This part closes one end of a small air cylinder, feeds it with air and hangs it in the machine. Quantity: 6,000 a year.

Measure from the tube's end face, which is the seat, 11 to 11.8 mm across. Going in, the tube has an M11 x 0.5 thread to 3.9 mm, a 10.5 bore to 4.3, a cone to 4.9, then a 10 mm bore. Seal there with an 8 x 1 O-ring. The piston's urethane bumper, 9 mm outside and 4.5 inside, must stop 6.8 mm in; a 5.6 mm head stands 4.6 mm beyond it toward you.

Outside, provide an M10 x 1 male thread for a 3 mm bracket and a 4 mm nut, and a sideways M5 port whose fitting seals on a flat. The slider can overrun the tube's end by 1.5 mm, so stay within 18 mm diameter there. Proof pressure is 10.5 bar. All caps must seat with their ports at the same angle; the tube's threads are timed for this, so time the cap's to match.

Hexagon brass bar, 14 across flats, supplies the port's flat and a spanner grip before any cutting. It measures 16.2 over the corners, inside the 18 allowed. C360 turns and threads cleanly, and nickel plating finishes it.

The spigot has 2.5 mm of M11 x 0.5, five turns, behind a relief that lets the shoulder seat. Its 9.94 nose pilots in the bore. The O-ring groove is 8.4 across, which leaves 0.8 mm for a 1 mm cord, a squeeze of 20%. The nose ends at 6.8 mm, where the bumper lands.

A 6.5 passage takes the piston's 5.6 head with 0.45 mm around it for air. It stops just past the port, inside the 11 mm hexagon, so the 9 mm long M10 stud is solid. The port is drilled and tapped in the flat to which the spigot's thread is timed.

CAD program (build123d, mm):

```python
"""End cap. The face that meets the tube is z = 0; the port faces -y."""

import math
from build123d import *

BREAK = 0.2  # broken edge
LEAD = 0.3  # lead-in chamfer
DRILL_POINT = 140
BORE = 10
CAP_THREAD = 11
TUBE_BORED = 4.3
RAMP = 0.6  # length of the cone from the crests to the bore, which leads in the piston seal and the gasket
CAP_AF, CAP_L = 14, 11
HEX_FACE_D, HEX_CHAMFER = 13.6, 30  # the corners are turned off from this circle, at this angle
STUD_D = 10
STUD_L = 9
STUD_CHAMFER = 0.7
STUD_RELIEF_D, STUD_RELIEF_W = 8.6, 1.5
PORT_D = 5
PORT_FROM_SHOULDER = 5
PORT_SINK = 5.5
SPIGOT_RELIEF_D, SPIGOT_RELIEF_W, SPIGOT_THREAD_END = 10.2, 1.1, 3.6
NOSE_D, NOSE_LAND = 9.94, 0.6  # beyond its thread the spigot pilots in the tube's own bore, and seals there
GASKET_GROOVE_D = 8.4
GASKET_GROOVE_W = 1.3
NOSE_START = SPIGOT_THREAD_END + (CAP_THREAD - NOSE_D) / 2
GASKET_START = TUBE_BORED + RAMP
SPIGOT_L = GASKET_START + GASKET_GROOVE_W + NOSE_LAND
PASSAGE_D, PASSAGE_FLOOR = 6.5, 9  # ends just past the port: the stud is solid, and bears 11 N m on its nut


def point_length(d):
    """Length of a drill's point."""
    return d / 2 / math.tan(math.radians(DRILL_POINT / 2))


def half_section(*corners):
    """The face that is revolved, from (diameter, z) corners."""
    with BuildSketch() as section:
        with BuildLine():
            Polyline(*[(d / 2, z) for d, z in corners], close=True)
        make_face()
    return Plane.XZ * section.sketch


def hexagon_blank(length):
    """Hexagon bar with its corners turned off at both ends."""
    corners = CAP_AF / math.cos(math.radians(30)) + 1
    drop = (corners - HEX_FACE_D) / 2 * math.tan(math.radians(HEX_CHAMFER))
    with BuildPart() as blank:
        with BuildSketch():
            RegularPolygon(CAP_AF / 2, 6, major_radius=False)
        extrude(amount=length)
        revolve(half_section((0, 0), (HEX_FACE_D, 0), (corners, drop), (corners, length - drop), (HEX_FACE_D, length), (0, length)), Axis.Z, mode=Mode.INTERSECT)
    return blank.part


def flat_ring(outside, bore, thickness, edge=0):
    with BuildPart() as ring:
        with BuildSketch():
            Circle(outside / 2)
            Circle(bore / 2, mode=Mode.SUBTRACT)
        extrude(amount=thickness)
        if edge:
            chamfer(ring.edges().filter_by(GeomType.CIRCLE), edge)
    return ring.part


tip = CAP_L + STUD_L
with BuildPart() as cap:
    add(hexagon_blank(CAP_L))
    # mounting stud
    revolve(half_section(
        (0, CAP_L), (STUD_RELIEF_D, CAP_L), (STUD_RELIEF_D, CAP_L + STUD_RELIEF_W), (STUD_D, CAP_L + STUD_RELIEF_W),
        (STUD_D, tip - STUD_CHAMFER), (STUD_D - 2 * STUD_CHAMFER, tip), (0, tip)), Axis.Z)
    # threaded spigot and its nose
    revolve(half_section(
        (0, 0), (SPIGOT_RELIEF_D, 0), (SPIGOT_RELIEF_D, -SPIGOT_RELIEF_W), (CAP_THREAD, -SPIGOT_RELIEF_W), (CAP_THREAD, -SPIGOT_THREAD_END),
        (NOSE_D, -NOSE_START), (NOSE_D, BREAK - SPIGOT_L), (NOSE_D - 2 * BREAK, -SPIGOT_L), (0, -SPIGOT_L)), Axis.Z)
    # the gasket's groove
    with Locations((0, 0, -GASKET_START - GASKET_GROOVE_W)):
        add(flat_ring(BORE, GASKET_GROOVE_D, GASKET_GROOVE_W), mode=Mode.SUBTRACT)
    # air passage
    revolve(half_section(
        (0, -SPIGOT_L), (PASSAGE_D + 2 * LEAD, -SPIGOT_L), (PASSAGE_D, LEAD - SPIGOT_L), (PASSAGE_D, PASSAGE_FLOOR),
        (0, PASSAGE_FLOOR + point_length(PASSAGE_D))), Axis.Z, mode=Mode.SUBTRACT)
    with Locations(Plane((0, -CAP_AF / 2, CAP_L - PORT_FROM_SHOULDER), z_dir=(0, -1, 0))):
        CounterSinkHole(PORT_D / 2, PORT_SINK / 2, CAP_AF / 2, 90)

result = cap.part
```
